- The rotating shaft of a 750 W servo motor, which also carries the magnets.
- Datum: flange face, rearward positive.
- Customer's hub: 16 h6, from −40 mm, key 5 x 5 x 25. It must stop clear of the flange pilot's face at −3 mm.
- Bracket hole: 21 mm, from −2.7 to −1.2 mm.
- Front bearing 20 x 47 x 14 at 0.4 to 14.4 mm, held both ways; 1.6 mm is free ahead of it. Rear bearing 15 x 32 x 9 at 101 to 110 mm.
- Eight magnet arcs, inner radius 13.23 mm, 64 mm long from 26.6 mm. They need a steel path for their flux.
- Encoder: hollow spindle, bore 6 mm, stops at 113 mm, gripped by screws at any angle 2.5 mm further on.
- 392 N across at −35 mm, 147 N along, 7.1 N m, 4500 rpm.
- It must allow balancing in two planes.
- 30,000 a year.

The magnets' field stands still in the rotor, so solid steel can carry it, and shaft and rotor core become one piece of C45. It is turned from both ends and ground between centres, which keeps all seats on one axis.

The highest nominal bending stress is at the step behind the hub seat: 392 × 31.5 mm on 16 mm gives 31 MPa. A 19.9 mm land, 0.5 mm proud of the pilot, stops the hub. The keyway is closed at both ends and holds the key.

The front bearing sits between a 26 mm shoulder and a circlip groove. Both bearing seats are 0.01 mm oversize, with grinding reliefs at their shoulders. The magnets lie on a 26.4 mm core against a 28 mm collar. A 21 mm groove near each end of the core takes balancing putty. The rear stub is 5.98 mm thick, with a 5.6 mm neck all round, so the screws' burrs cannot jam the spindle.

The part in build123d (millimetres):

```python
"""Shaft."""

import math
from functools import cache
from build123d import *

FRONT_L, FRAME_L, REAR_L = 15, 90, 6
PILOT_H = 3
SHAFT_PLAY = 0.005
LEAD_IN = 0.5
FRONT_BEARING = (20, 47, 14, 28.6, 7.9)  # 6204; clamped, it locates the shaft
REAR_BEARING = (15, 32, 9, 20.4, 4.8)  # 6002; it passes through the stator on the finished rotor, and floats
RING_CHAMFER = 0.3
SEAT_TIGHT = 0.01
CLIP_GROOVE = 19
CLIP_SLOT = 1.3
RETAINER_T = 1.9
INSULATOR_T = 3.2
COIL_END = 4.4
COIL_ROOM = 2.7  # from the coil ends to the bearing retainer
SHAFT_D, SHAFT_L = 16, 40
KEY_L = 25
KEY_DEPTH = 3
KEY_INSET = 2
KEYWAY_W = 4.98  # P9
LAND_D, LAND_PROUD = 19.9, 0.5  # a hub stops on the land, clear of the pilot's face
FRONT_SHOULDER_D, REAR_SHOULDER_D = 26, 19
HUB_D, COLLAR_D, COLLAR_L, HUB_TAIL = 26.4, 28, 1.5, 6  # the rotor core and the magnets' stop
BALANCE_D, BALANCE_W, BALANCE_RIM = 21, 3, 1.5  # a groove at each end of the core takes up to 5 g mm of putty, for grade G2.5
RELIEF_W, RELIEF_DEPTH = 1.1, 0.2
STUB_D, STUB_L, STUB_PLAY, STUB_NECK_D, STUB_NECK_L = 6, 13, 0.02, 5.6, 3.2  # the set screws bite in the neck, at any angle
CENTRE_D = (4, 2.5)  # centre holes, front and rear
MAGNET_L = 64
FRONT_LIP = 1.8
CLIP_ROOM_L = 1.6
REAR_HUB_L = 4
COUPLING_L = 5
REAR_Z = FRONT_L + FRAME_L
REAR_FACE_Z = REAR_Z + REAR_L
CLIP_ROOM_Z = FRONT_LIP - PILOT_H
FRONT_BEARING_Z = CLIP_ROOM_Z + CLIP_ROOM_L
RETAINER_Z = FRONT_BEARING_Z + FRONT_BEARING[2]
COIL_FRONT_Z = RETAINER_Z + RETAINER_T + COIL_ROOM
CORE_Z = COIL_FRONT_Z + COIL_END + INSULATOR_T
BALANCE_ZS = (CORE_Z - COLLAR_L - BALANCE_RIM - BALANCE_W, CORE_Z + MAGNET_L + BALANCE_RIM)
REAR_BEARING_Z = REAR_Z - REAR_HUB_L
STUB_Z = REAR_FACE_Z + 2  # the encoder's shaft stops on this shoulder


def slope(angle):
    return math.tan(math.radians(angle))


def half_section(points):
    """A closed outline of (radius, z), to revolve about the axis."""
    with BuildSketch(Plane.XZ) as sketch:
        with BuildLine():
            Polyline(*points, close=True)
        make_face()
    return sketch.sketch


def shaft_steps():
    """Diameter, start and end of each step, from the drive end."""
    return [
        (SHAFT_D - SHAFT_PLAY, -SHAFT_L, -PILOT_H - LAND_PROUD),
        (LAND_D, -PILOT_H - LAND_PROUD, FRONT_BEARING_Z),
        (FRONT_BEARING[0] + SEAT_TIGHT, FRONT_BEARING_Z, RETAINER_Z),
        (FRONT_SHOULDER_D, RETAINER_Z, CORE_Z - COLLAR_L),
        (COLLAR_D, CORE_Z - COLLAR_L, CORE_Z),
        (HUB_D, CORE_Z, CORE_Z + MAGNET_L + HUB_TAIL),
        (REAR_SHOULDER_D, CORE_Z + MAGNET_L + HUB_TAIL, REAR_BEARING_Z),
        (REAR_BEARING[0] + SEAT_TIGHT, REAR_BEARING_Z, STUB_Z),
        (STUB_D - STUB_PLAY, STUB_Z, STUB_Z + STUB_L),
    ]


KEY_Z = KEY_INSET + KEY_L / 2 - SHAFT_L
SET_SCREW_Z = STUB_Z + COUPLING_L / 2
SHAFT_GROOVES = {  # diameter, start, width
    "circlip groove": (CLIP_GROOVE, FRONT_BEARING_Z - CLIP_SLOT, CLIP_SLOT),
    "front grinding relief": (FRONT_BEARING[0] - 2 * RELIEF_DEPTH, RETAINER_Z - RELIEF_W, RELIEF_W),
    "front balancing groove": (BALANCE_D, BALANCE_ZS[0], BALANCE_W),
    "rear balancing groove": (BALANCE_D, BALANCE_ZS[1], BALANCE_W),
    "rear grinding relief": (REAR_BEARING[0] - 2 * RELIEF_DEPTH, REAR_BEARING_Z, RELIEF_W),
    "neck for the set screws": (STUB_NECK_D, SET_SCREW_Z - STUB_NECK_L / 2, STUB_NECK_L),
}


@cache
def make_shaft():
    steps = shaft_steps()
    with BuildPart() as shaft:
        outline = [p for d, start, end in steps for p in ((d / 2, start), (d / 2, end))]
        revolve(half_section([(0, -SHAFT_L), *outline, (0, STUB_Z + STUB_L)]), Axis.Z)
        for d, z, width in SHAFT_GROOVES.values():
            revolve(half_section([(d / 2, z), (COLLAR_D, z), (COLLAR_D, z + width), (d / 2, z + width)]), Axis.Z, mode=Mode.SUBTRACT)
        lead_ins = [(d / 2, start, LEAD_IN) for d, start, _ in steps[:2]] + [(d / 2, end, LEAD_IN) for d, _, end in (steps[5], *steps[7:])]
        for r, z, size in [*lead_ins, (steps[2][0] / 2, FRONT_BEARING_Z, RING_CHAMFER)]:
            chamfer([e for e in shaft.edges().filter_by(GeomType.CIRCLE) if abs(e.radius - r) + abs(e.arc_center.Z - z) < 1e-3], size)
        for d, z, way in zip(CENTRE_D, (-SHAFT_L, STUB_Z + STUB_L), (1, -1)):
            revolve(half_section([(0, z), (d / 2, z), (0, z + way * d / 2 / slope(30))]), Axis.Z, mode=Mode.SUBTRACT)
        with BuildSketch(Plane.XZ.offset(SHAFT_D / 2 - KEY_DEPTH)):
            with Locations((0, KEY_Z)):
                SlotOverall(KEY_L, KEYWAY_W, rotation=90)
        extrude(amount=KEY_DEPTH, mode=Mode.SUBTRACT)
    return shaft.part


result = make_shaft()
```
